The upper body of a 20 g toy quadcopter, and the face that sells it: the brand's colour is a bright metallic red. Datum: the middle of the seam with the lower shell, nose toward -y, z up, in mm.
- Four motors, 6.0 in diameter, stand at (±17, ±17) with their tops at z 3.7. They must not lift out.
- Each motor's two 0.5 leads come up beside it, on the side toward the middle, and run inward onto the circuit board, their tops at z 0.7.
- Propeller hubs with a 2.5 neck reach down to z 5.8. Blades sweep at z 11.7 and above.
- Loops on the lower shell, at each motor's outer side, spring over something on this part. Their inner face is 4.42 from the motor axis, their bar's underside at z 1.7.
- Four 1.4 mm screws from below at (±7.3, ±7.3) clamp a circuit board whose top is at z 0.2.
- A 3.2 lens barrel lies on the seam at the nose.
- A 0.5 W video board inside needs air. Two 2.4 GHz aerials must work.

The look calls for ABS, moulded in a polished tool, metallised and lacquered red. Metal screens radio, so the aerials can't stay inside. Three windows at the seam, 7 x 2.2 mm, in both flanks and the tail, let them out.

Those windows are also the air outlets. Two chevron slits on top of each arm lie under the rotors and catch their wash, which then passes the video board. Windows and slits are formed by the two mould halves, with no slide.

Over each motor a collar narrows to a shoulder 0.2 mm above the can and traps it. The collar ends at z 10.3, below the blades, and its 3.2 mm bore clears the hub's neck by 0.35 mm all round.

A tab beside each motor stands 4.73 mm from its axis, so the loop catches it by 0.31 mm. Four posts reach down to the board and take the screws in 1.1 mm pilot holes. Half of the lens hood is moulded on at the nose; the skin is about 1 mm thick at the crown.

The part in build123d (millimetres):

```python
"""Canopy."""

import math
from build123d import *

ROTOR_PITCH = 34.0
ARM = ROTOR_PITCH / math.sqrt(2)
ARMS = {"front left": -45, "front right": -135, "rear right": 135, "rear left": 45}
CANOPY = [(0, 10.9, 24.5, 4.7, 3.0, 2.7), (2.0, 10.55, 24.1, 4.4, 2.7, 2.35), (3.9, 9.8, 22.4, 4.0, 2.35, 1.55), (5.5, 8.7, 18.8, 3.65, 2.1, 1.15),
          (6.9, 7.2, 14.4, 3.1, 1.95, 1.05), (8.0, 5.2, 9.4, 2.4, 1.6, 0.9), (8.65, 3.0, 4.9, 1.5, 1.05, 0.6), (8.95, 0.6, 0.8, 0.35, 0.25, 0.15)]
CANOPY_ROOM = [(-0.5, 10.0, 23.5, 3.8, 2.1, 1.8), (1.8, 9.6, 22.8, 3.5, 1.85, 1.45), (3.4, 8.95, 21.0, 3.25, 1.6, 0.9), (4.8, 8.0, 17.7, 3.1, 1.55, 0.7),
               (6.05, 6.7, 13.7, 2.8, 1.6, 0.8), (7.05, 4.9, 9.0, 2.2, 1.4, 0.8), (7.65, 2.9, 4.8, 1.45, 1.0, 0.55), (7.95, 0.6, 0.8, 0.35, 0.25, 0.15)]
STATIONS = (0.22, 0.55, 0.86)
BULB_BLEND = 1.2
BULB_R, COLLAR_R, COLLAR_Z, SPOUT_R, SPOUT_Z, SPOUT_BORE = 4.3, 3.2, (6.2, 9.0), 2.5, 10.3, 3.2
LOOP_W = 5.8
LOOP_BAR = 0.9
LOOP_Z = (-3.3, 2.85)
TAB_R = 4.73
LOOP_RAIL = 1.15
WINDOW_W, WINDOW_H, WINDOW_ANGLES = 7.0, 2.2, (0, 90, 180)
GILLS, GILL_W, GILL_REACH, GILL_SWEEP, GILL_Z = (14.8, 17.4), 1.0, 1.7, 1.5, 4.3  # two chevron slits on each arm let the rotor's wash in
LENS_D, HOOD_D, NOSE_Y = 3.2, 5.1, -13.0
MOTOR_L = 12.0
MOTOR_Z = -8.3
SEAT_D = 6.1
WIRE_WAY_W = 1.5
FLIGHT_Z = -0.6
FLIGHT_T = 0.8
FLIGHT_TOP = FLIGHT_Z + FLIGHT_T
POST_AT = 7.3
POST_D = 3.3
FINE_PILOT = 1.1
POSTS = [(x * POST_AT, y * POST_AT) for x in (1, -1) for y in (1, -1)]
LEAD_NOTCH = 1.1


def tan(degrees):
    return math.tan(math.radians(degrees))


def polar(r, degrees, z=0.0, side=0.0):
    """The point r along that direction and side to the left of it."""
    return Vector(r, side, z).rotate(Axis.Z, degrees)


def post(at, d, z0, z1, draft=0.75):
    """A round boss or hole: d across at z0, narrowing by the draft toward z1."""
    plane = Plane((at[0], at[1], z0), x_dir=(1, 0, 0), z_dir=(0, 0, z1 - z0))
    high = abs(z1 - z0)
    return Solid.make_cone(d / 2, d / 2 - high * tan(draft), high, plane) if draft else Solid.make_cylinder(d / 2, high, plane)


def slab(xs, ys, z0, z1, draft=0.0):
    """A block between xs and ys at z0, narrowing by the draft toward z1."""
    (x0, x1), (y0, y1), k = sorted(xs), sorted(ys), abs(z1 - z0) * tan(draft)
    if not draft:
        return Solid.make_box(x1 - x0, y1 - y0, abs(z1 - z0), Plane((x0, y0, min(z0, z1))))
    rings = [Wire.make_polygon([(x0 + e, y0 + e, z), (x1 - e, y0 + e, z), (x1 - e, y1 - e, z), (x0 + e, y1 - e, z)]) for e, z in ((0, z0), (k, z1))]
    return Solid.make_loft(rings, ruled=True)


def span(width, middle=0.0):
    return middle - width / 2, middle + width / 2


def profile(points, place):
    """A face through points; a point given as [u, v] is the middle of an arc."""
    edges, last, middle = [], place(*points[0]), None
    for point in [*points[1:], points[0]]:
        if isinstance(point, list):
            middle = place(*point)
            continue
        edges.append(Edge.make_line(last, place(*point)) if middle is None else Edge.make_three_point_arc(last, middle, place(*point)))
        last, middle = place(*point), None
    return Face(Wire(edges))


def turned(points, at=(0, 0)):
    """The profile (r, z) revolved about the upright through at."""
    return Solid.revolve(profile(points, lambda r, z: Vector(at[0] - r, at[1], z)), 360, Axis((at[0], at[1], 0), (0, 0, 1)))


def pilot(at, d, z, deep):
    """The hole for a thread-forming screw that enters upward at z, with its lead-in."""
    return turned([(0, z - 0.1), (0.68 * d, z - 0.1), (d / 2 + 0.03, z + 0.2 * d), (d / 2 + 0.03 - deep * tan(0.55), z + deep), (0, z + deep)], at)


def star(z, waist, tip, *widths, inset=0.0):
    """A level section of the four-armed body."""
    waist, tip, root = waist - inset, tip - inset, waist / math.sqrt(2)
    flank = [(root + (tip + inset - root) * t, w - inset) for t, w in zip(STATIONS, widths)]
    points = []
    for angle in (45, 135, 225, 315):
        points += [polar(tip, angle, z), *(polar(a, angle, z, b) for a, b in flank[::-1]), polar(waist, angle + 45, z), *(polar(a, angle + 90, z, -b) for a, b in flank)]
    steps = [0.7, 1, 1.1, 0.9, 0.9, 1.1, 1, 0.7] * 4
    return Wire([Edge.make_spline(points, periodic=True, parameters=[sum(steps[:k]) for k in range(33)])])


def on_arms(*shapes):
    """Four copies of each shape drawn on the origin, with +x pointing outward."""
    return [shape.moved(Rot(0, 0, angle) * Pos(ARM, 0)) for shape in shapes for angle in ARMS.values()]


def barrel(d, y0, y1):
    return Solid.make_cylinder(d / 2, y1 - y0, Plane((0, y0, 0), x_dir=(1, 0, 0), z_dir=(0, 1, 0)))


def air_windows(more=0.0):
    """Open at the seam; the aerials leave by two of them."""
    return [slab((8.6, 13), span(WINDOW_W + 2 * more), -0.5, WINDOW_H + more, 8).rotate(Axis.Z, angle) for angle in WINDOW_ANGLES]


def gills(more=0.0):
    def chevron(r, z, e):
        x, tip = r - ARM, GILL_REACH + e
        half = [(x - e, 0.2), (x + GILL_SWEEP - e, tip), (x + GILL_SWEEP + GILL_W + e, tip), (x + GILL_W + e, 0.2)]
        return Wire.make_polygon([*((u, v, z) for u, v in half), *((u, -v, z) for u, v in half[::-1])])

    return on_arms(*(Solid.make_loft([chevron(r, GILL_Z - more, more), chevron(r, GILL_Z + 3, 0.12 + more)], ruled=True) for r in GILLS))


motor_top, (z0, z1) = MOTOR_Z + MOTOR_L, COLLAR_Z
bulb = turned([(0, 0), (BULB_R, 0), [BULB_R - 0.3, motor_top], (COLLAR_R + 0.1, z0), (COLLAR_R, z0), (COLLAR_R - 0.05, z1), (SPOUT_R + 0.03, z1), (SPOUT_R, SPOUT_Z), (0, SPOUT_Z)])
bore = turned([(0, -1), (SEAT_D / 2 + 0.3, -1), (SEAT_D / 2 + 0.05, 0.5), (SEAT_D / 2, motor_top + 0.2), (2.5, motor_top + 0.2), (2.25, z0),
               (SPOUT_BORE / 2 + 0.03, z1 - 0.9), (SPOUT_BORE / 2, SPOUT_Z + 1), (0, SPOUT_Z + 1)])
tab = post((0, 0), 2 * TAB_R, 0, LOOP_Z[1] - LOOP_RAIL - 0.25, 0) & slab((3.5, 6), span(LOOP_W - 2 * LOOP_BAR - 0.3), 0, 2)
with BuildPart() as canopy:
    add(Solid.make_loft([star(*row) for row in CANOPY]))
    add(on_arms(bulb.rotate(Axis.Z, 180)))
    fillet(canopy.edges(Select.NEW), BULB_BLEND)
    add(on_arms(tab))
    add(barrel(HOOD_D, NOSE_Y, -9) & slab(span(8), (-15, -8), 0, 5))
    with BuildPart(mode=Mode.SUBTRACT):
        add(Solid.make_loft([star(*row) for row in CANOPY_ROOM]))
        add(on_arms(post((0, 0), SEAT_D + 1.8, -1, 9, 2)), mode=Mode.SUBTRACT)
        add([post(at, POST_D - 0.3, FLIGHT_TOP, 9, -0.6) for at in POSTS], mode=Mode.SUBTRACT)
    add([*on_arms(bore), barrel(LENS_D + 0.1, NOSE_Y - 1, -8.5)], mode=Mode.SUBTRACT)
    add([pilot(at, FINE_PILOT, FLIGHT_TOP, 5.2) for at in POSTS], mode=Mode.SUBTRACT)
    add(on_arms(slab((-5, -2), span(WIRE_WAY_W + 0.3), -1, LEAD_NOTCH, 1)), mode=Mode.SUBTRACT)  # passes the motor's leads
    add([*air_windows(), *gills()], mode=Mode.SUBTRACT)

result = canopy.part
```
